- One half of adjustable pliers: upper jaw, sliding shank and lower handle in one piece. 200,000 a year.
- Datum: pivot at the smallest setting, handles along +x, z = 0 in the middle plane.
- The shank slides and swings in a 4.2 mm window of the other half. The whole handle end is threaded through that window first.
- A pin of 8.9 mm locks it at 20 positions, 2 mm apart, along a line at −25°. The pin's teeth measure 7.5 mm over the tips and 5.3 mm over the roots. Pushed 3.8 mm along its axis, the pin brings plain flats, 5.3 mm apart, into the slot instead, and the shank can slide.
- The lower jaw's face runs from (−17.3, −8.0) to (−32.1, −27.0); its tip has 1 mm teeth that must mesh.
- A nose of R4 at (23.8, 4.1) on the other half must clear this half when the jaws shut, but stop it 6° open at the widest setting.
- Jaw at most 8 mm thick.
- A plastic grip covers x = 69 to 167, and from x = 59 at its back, and must stay on. It is glued, with a gap of 0.15 mm all round the tang.
- Squeeze: 445 N, 120 mm from the pivot at any setting.

The window sets the thickness: a 4 mm shank leaves 0.2 mm of play, and the tang can be no thicker. It is 9.3 mm deep at its root. At the widest setting the load sits 84 mm away, so 445 × 84/51 mm³ = 730 MPa. That calls for 42CrMo4, drop forged and hardened to 48 HRC, with R4 at the root. A forging's thickness scatters by about half a millimetre, more than the play in the window, so the shank and the tang's root must be coined to 4 mm, +0/−0.1, before broaching.

The slot is 5.5 mm between tips and 8 mm between roots, which gives the pin room to slide. Its teeth, like the jaw's, run straight through for a broach. The closed ends stop the travel.

The upper flank rises 4° toward the handle, so the nose meets it earlier at each wider setting. Raised pads bring the jaw to 7 mm. A toothed vee 3 mm deep holds pipe, and the throat ends in R2 because the squeeze bends the hook there. Three small barbs on the tang's back catch the grip.

The model, in CadQuery:

```python
"""Inner half."""

from math import cos, hypot, radians, sin, tan
import cadquery as cq

JAW_ANGLE, SLOT_ANGLE = 52, -25  # the jaws' frame and the slot's frame, turned about the pivot


def turned(angle, corners):
    """Corners (x, y, ...) turned about the pivot."""
    c, s = cos(radians(angle)), sin(radians(angle))
    return [(x * c - y * s, x * s + y * c, *rest) for x, y, *rest in corners]


DRAFT, POCKET_DRAFT, EDGE_R = 5, 10, 1
SHANK_T, PAD_T, BOX_T = 4, 7, 10
PAD_SLOPE = 35
NECK_R = 15
SHANK_PANEL, SHANK_PANEL_W, SHANK_PANEL_R, SHANK_PANEL_DEPTH = (-7, 49), 15.5, 3, 0.3
TANG_DRAFT = 0.65  # on both faces
INNER_TANG = ((68, -21, 4), (142, -20.6, 40), (162.5, -22.8, 1.5), (162.5, -27.7, 1.5), (60, -30.6, 40))
BARBS, BARB_L, BARB_H, BARB_T, BARB_FOOT = (16, 36, 56), 4, 0.8, 2, 1.5  # on the tang's back, from its end
STOP_FLANK = ((17, 9, 40), (67.5, 12.7, 1.5))  # in the slot's frame: it rises toward the handle, and keeps the grips 10 apart at every setting
INNER_OUTLINE = (
    *turned(JAW_ANGLE, [(-12.6, 9.3, 2), (-18, 7.5, 5), (-42.5, 7.5, 1.4), (-42.5, 10.3, 2), (-36.5, 16.5, 15), (-16.5, 23, 38), (5, 17.5, 17)]),
    *turned(SLOT_ANGLE, [(4, 9.8, 40), *STOP_FLANK]), *INNER_TANG, (41, -30.3, 24))
TIP, BITE, JAW_END, TIP_GAP = -41, 8.7, -17, 0.04
FINE_PITCH, FINE_DEPTH, HEEL_RELIEF = 1, 0.4, 0.4  # the relief is in degrees, and lets the tips meet first
THROAT, THROAT_R = -12.1, 2  # the broach runs out into the shank's flank in this radius
COARSE_TEETH, COARSE_GULLET = 5, (0.1, 1.3)  # the gullet's foot, in shares of one step's run and rise
UPPER_VEE = (-34, -26.5, -20, 3)
UPPER_PAD = [(-43, 7, 1), (-18, 7, 1), (-18, 13.5, 2.5), (-25.5, 17.7, 3), (-43, 9.8, 1)]
PITCH, STEPS = 2, 19
TRAVEL = PITCH * STEPS  # the vees seat a 36 mm pipe, and the widest mouth takes 40
SLOT_TIPS, SLOT_ROOTS, TOOTH_LAND, SLOT_CORNER_R = 5.5, 8, 0.2, 0.5
BORE_D = 9
INNER_MOUTH = ((69, -18.5), (59, -33))  # where the grip begins, on the grip's own two edges
FAR = 150  # a cut that runs right through


def outline(corners, gap=0, z=0):
    """A closed wire from corners (x, y) or (x, y, radius), grown by the gap."""
    points = [cq.Vector(c[0], c[1], z) for c in corners]
    following = points[1:] + points[:1]
    hand = 1 if sum(a.x * b.y - a.y * b.x for a, b in zip(points, following)) > 0 else -1
    bends = []
    for i, (point, after) in enumerate(zip(points, following)):
        radius = (*corners[i], 0)[2]
        u, v = (point - points[i - 1]).normalized(), (after - point).normalized()
        bend, share = u.cross(v).z, 1 + u.dot(v)
        point = point + (u + v).cross(cq.Vector(0, 0, hand)) * (gap / share)
        if radius:
            radius += gap if bend * hand > 0 else -gap
            t = abs(bend) / share
            middle = point + (v - u).normalized() * (radius * (hypot(1, t) - 1))
            bends.append((point - u * (radius * t), middle, point + v * (radius * t)))
        else:
            bends.append((point, None, point))
    edges = []
    for i, (start, middle, end) in enumerate(bends):
        edges.append(cq.Edge.makeLine(bends[i - 1][2], start))
        if middle is not None:
            edges.append(cq.Edge.makeThreePointArc(start, middle, end))
    return cq.Wire.assembleEdges(edges)


def drafted(corners, height, angle, neutral=0):
    """A prism on an outline, which has its true size at the neutral height."""
    slope = tan(radians(angle))
    wires = [outline(corners, (neutral - z) * slope, z) for z in (0, height)]
    return cq.Workplane(obj=cq.Solid.makeLoft(wires, True))


def through(corners, plane):
    """An outline on a plane, carried right through the part."""
    wire = outline(corners, z=-FAR).moved(cq.Location(plane))
    return cq.Workplane(plane).newObject([wire]).toPending().extrude(2 * FAR)


def mouth(ends):
    """The upright plane along a grip: its origin lies in the mouth, and its x runs square to it."""
    a, b = (cq.Vector(x, y, 0) for x, y in ends)
    along = (b - a).cross(cq.Vector(0, 0, 1 if b.y > a.y else -1)).normalized()
    return cq.Plane((a + b) * 0.5, along, along.cross(cq.Vector(0, 0, 1)))


def blank(side):
    """One die's side of a bare forging: cut down to the shank and the tang, its rim rounded."""
    top, plane = SHANK_T / 2, mouth(INNER_MOUTH)
    profile = [(-FAR, -1), (FAR, -1), (FAR, top - FAR * tan(radians(TANG_DRAFT))), (0, top, NECK_R), (-FAR, top)]
    across = cq.selectors.ParallelDirSelector(plane.zDir)
    return (
        side.intersect(through(profile, plane))
        .edges().filter(lambda e: e.BoundingBox().zmin > EDGE_R / 2)
        .edges(cq.selectors.InverseSelector(across))
        .fillet(EDGE_R)
    )


def barbs(tang):
    """Ramped toward the tang's end and square toward the head; they press into the grip's soft cushion."""
    end = cq.Vector(*tang[-2][:2], 0)
    along = (cq.Vector(*tang[-1][:2], 0) - end).normalized()
    corners = [(-BARB_L, -BARB_FOOT), (0, -BARB_FOOT), (0, BARB_H), (-BARB_L / 4, BARB_H), (-BARB_L, -0.2)]
    barb = (
        cq.Workplane(cq.Plane(end, along, cq.Vector(0, 0, 1)))
        .polyline(corners).close()
        .extrude(BARB_T / 2, taper=DRAFT)
    )
    return [barb.translate(along * at) for at in BARBS]


def jaw_teeth(vee):
    """What the broach takes from a jaw: fine teeth that mesh, a vee with one toothed flank, and the tip's face."""
    start, bottom, end, depth = vee
    line, root, back = BITE + TIP_GAP / 2, BITE + (TIP_GAP + FINE_DEPTH) / 2, BITE - 30
    run, rise = (bottom - start) / COARSE_TEETH, depth / COARSE_TEETH
    fine = [(TIP + k * FINE_PITCH / 2, line + (-1) ** k * FINE_DEPTH / 2) for k in range(int(2 * (JAW_END - TIP) / FINE_PITCH))]
    coarse = [(start + (k + u) * run, root + (k + v) * rise) for k in range(COARSE_TEETH) for u, v in ((0, 0), COARSE_GULLET)]
    face = sorted([p for p in fine if not start <= p[0] <= end] + coarse + [(end, root)])
    relieved = [(x, y + (x - TIP) * tan(radians(HEEL_RELIEF))) for x, y in [*face, (THROAT, root)]]
    return [*relieved[:-1], (*relieved[-1], THROAT_R), (THROAT, back), (TIP - 3, back), (TIP - 3, BITE + 7), (TIP, BITE + 7)]


def rack(first, last, narrow, wide):
    """One row of teeth between two widths."""
    return [(k * PITCH / 2 + side * TOOTH_LAND / 2, (wide if k % 2 else narrow) / 2)
            for k in range(2 * first - 1, 2 * last + 2) for side in (-1, 1)]


def slot():
    row = rack(-1, STEPS + 1, SLOT_TIPS, SLOT_ROOTS)[1:-1]
    profile = cq.Workplane("XY", origin=(0, 0, -PAD_T)).moveTo(*row[0])
    for x, y in row[1:]:
        profile = profile.lineTo(x, y)
    profile = profile.threePointArc((TRAVEL + BORE_D / 2, 0), (row[-1][0], -row[-1][1]))
    for x, y in row[-2::-1]:
        profile = profile.lineTo(x, -y)
    return (
        profile.threePointArc((-BORE_D / 2, 0), row[0]).close()
        .extrude(2 * PAD_T)
        .edges("|Z").edges("<X or >X").fillet(SLOT_CORNER_R)
        .rotate((0, 0, 0), (0, 0, 1), SLOT_ANGLE)
    )


def shank_panel():
    """The room that a die sinks into its face of the shank."""
    (x0, x1), y = SHANK_PANEL, SHANK_PANEL_W / 2
    corners = [(x0, -y, SHANK_PANEL_R), (x1, -y, SHANK_PANEL_R), (x1, y, SHANK_PANEL_R), (x0, y, SHANK_PANEL_R)]
    panel = drafted(turned(SLOT_ANGLE, corners), SHANK_T / 2, -POCKET_DRAFT)
    return panel.translate((0, 0, SHANK_T / 2 - SHANK_PANEL_DEPTH))


def inner_forging():
    side = drafted(INNER_OUTLINE, BOX_T / 2, DRAFT)
    # The raised pad of the jaw slopes out from its ground face as far as the jaw's outline
    pad = drafted(turned(JAW_ANGLE, UPPER_PAD), PAD_T / 2, PAD_SLOPE, PAD_T / 2).intersect(side)
    forging = blank(side).union(pad)
    for barb in barbs(INNER_TANG):
        forging = forging.union(barb)
    return forging.cut(shank_panel()).mirror("XY", union=True)


half = inner_forging().cut(slot()).cut(through(turned(JAW_ANGLE, jaw_teeth(UPPER_VEE)), cq.Plane.XY()))

result = half
```
